The torch lead of a welding robot plugs into a socket behind the elbow, and I need something to carry that socket.

It stands on a flat steel platform, 4 mm thick, which has four M4 threads. With the centre of their pattern as datum, they lie 8 mm in front and behind and 27 mm to each side. The socket's axis points forward, 82 mm above the platform on the centreline. Its mounting face belongs 35 mm behind the datum and must be adjustable by 3 mm both ways, because that sets the lead's slack.

The socket has an M20 shank and a hexagon of 36 mm across flats. Reckon with 100 N along its axis when somebody wrestles with the union nut. Expect spatter. Quantity: 400 yearly.

An upright face on a flat platform is an angle, so I cut it from 4 mm mild steel and bend it once, with a 4 mm inside radius.

The foot is 72 mm wide and carries four slots for M4, 4.5 mm wide and 3 mm of travel each way, so the bracket slides to set the slack. The upright starts 72 mm wide and narrows toward the top, 104 mm above the platform. At the socket it is still about 49 mm wide, more than the hexagon's 41.6 over corners. The socket's hole is 20.5 mm.

The 100 N acts 82 mm up, or 8.2 N m. Across a pair of slots 63 mm of width is left, with a section modulus of 63 × 4² / 6 = 168 mm³, so the stress is 49 MPa. Mild steel yields at 235.

The model, in CadQuery:

```python
"""Socket bracket. x points forward and z = 0 is the platform's top; the centre of the thread pattern, the brief's datum, is at x = -13, y = 0."""

import math
import cadquery as cq

CLEARANCE = {3: 3.4, 4: 4.5, 5: 5.5, 6: 6.6, 8: 9, 10: 11}
J4_OFFSET = 200
THICK = 4
WELDING_THREAD = 20
PLATFORM_Y = 114
BRACKET_REAR, BRACKET_HALF, BRACKET_SCREWS = -44, 36, [(x, y) for x in (-21, -5) for y in (-27, 27)]  # its slots set the torch lead's slack
BRACKET_FRONT = BRACKET_REAR + 49
TORCH_SOCKET_AT = (0, J4_OFFSET - PLATFORM_Y - 3 * THICK)

# The plate and its bend, which has an inner radius of THICK
t = THICK
diagonal = math.sqrt(0.5)
plate = (
    cq.Workplane("XZ")
    .moveTo(BRACKET_FRONT, 0)
    .lineTo(BRACKET_REAR, 0)
    .threePointArc((BRACKET_REAR - 2 * t * diagonal, 2 * t - 2 * t * diagonal), (BRACKET_REAR - 2 * t, 2 * t))
    .lineTo(BRACKET_REAR - t, 2 * t)
    .threePointArc((BRACKET_REAR - t * diagonal, 2 * t - t * diagonal), (BRACKET_REAR, t))
    .lineTo(BRACKET_FRONT, t)
    .close()
    .extrude(BRACKET_HALF, both=True)
    .edges("|Z and >X")
    .fillet(4)
)

# The leg is drawn from the bend's end
leg = (
    cq.Workplane("YZ", origin=(BRACKET_REAR - 2 * t, 0, 2 * t))
    .polyline([(-BRACKET_HALF, 0), (BRACKET_HALF, 0), (21, 96), (-21, 96)])
    .close()
    .moveTo(*TORCH_SOCKET_AT)
    .circle((WELDING_THREAD + 0.5) / 2)
    .extrude(t)
    .edges("|X and >Z")
    .fillet(18)
)

slots = (
    cq.Workplane("XY", origin=(0, 0, -1))
    .pushPoints(BRACKET_SCREWS)
    .slot2D(2 * 3 + CLEARANCE[4], CLEARANCE[4])
    .extrude(t + 2)
)

result = plate.union(leg).cut(slots)
```
